The operator of a hanging crate gripper steers it by a handlebar in front of its post. This part carries the handlebar and the valve box. Distances run forward from the post's front face.

- Post: 40 mm square steel tube.
- Handlebar: 22 mm steel tube, 520 long, crossing at 290 mm, on this part's centre line.
- Valve box: 2 kg, 124 mm long, its middle at 248 mm. It rests on top, on four small steel tabs at the sides.
- Hand force: 200 N in any direction, also on one grip alone, 200 mm to the side.
- Room: a flange lies 25 mm above the centre line, close to the post.
- Wet hall; water must not stand inside.
- Ten a year, at the lowest cost.

One hand on one grip twists this part with 200 x 0.2 = 40 N m, and 200 N down bends it with 58 N m. A closed tube handles both, where an open channel would twist. A sawn piece of 30 mm square S355 tube is also the cheapest answer, and it welds to the post, the bar and the tabs.

With a 1.5 mm wall, hand force and box together give about 43 MPa at the post, and the twist adds about 17 MPa of shear. The top is 15 mm above the centre line, 10 mm under the flange.

The handlebar passes through both side walls, so the weld does not have to hold it alone. The hole is 22.5 mm and sits 0.25 mm high: the bar lies on its bottom, exactly on the centre line. The tube is 310 mm long, which leaves almost 9 mm of wall in front of the hole. Its open front end can take a standard plug against water, if the plug reaches in no more than 8 mm; a longer one hits the bar. Such a plug is not watertight, and without a drain, water that seeps in would stand on the bottom wall. A 6 mm hole through the middle of that wall, 265 mm from the post, lets it out. It lies just behind the bar, and water from the plug reaches it through the 2.5 mm gap under the bar.

CAD program (OpenSCAD, mm):

```openscad
// Arm. It is drawn along z, which runs forward from the post's front face at z = 0; y points up once it is welded on.

$fn = 96;
eps = 0.01;

ARM = 30;
ARM_WALL = 1.5;
ARM_L = 310;
BAR_D = 22;
BAR_Y = -290;
BAR_HOLE = BAR_D + 0.5;  // the bar lies on its bottom
DRAIN_D = 6;  // lets out water that seeps past the plug
DRAIN_AT = 265;

module rounded_rectangle(width, height, r) {
    offset(r = r)
        square([width - 2 * r, height - 2 * r], center = true);
}

// EN 10219; its corners are two walls round.
module box_tube(width, height, wall, length) {
    linear_extrude(height = length)
        difference() {
            rounded_rectangle(width, height, 2 * wall);
            rounded_rectangle(width - 2 * wall, height - 2 * wall, wall);
        }
}

module arm() {
    difference() {
        box_tube(ARM, ARM, ARM_WALL, ARM_L);

        translate([0, (BAR_HOLE - BAR_D) / 2, -BAR_Y])
            rotate([0, 90, 0])
                cylinder(d = BAR_HOLE, h = ARM + 2 * eps, center = true);

        // in the bottom wall
        translate([0, -ARM / 2 - eps, DRAIN_AT])
            rotate([-90, 0, 0])
                cylinder(d = DRAIN_D, h = 2 * ARM_WALL + eps);
    }
}

arm();
```
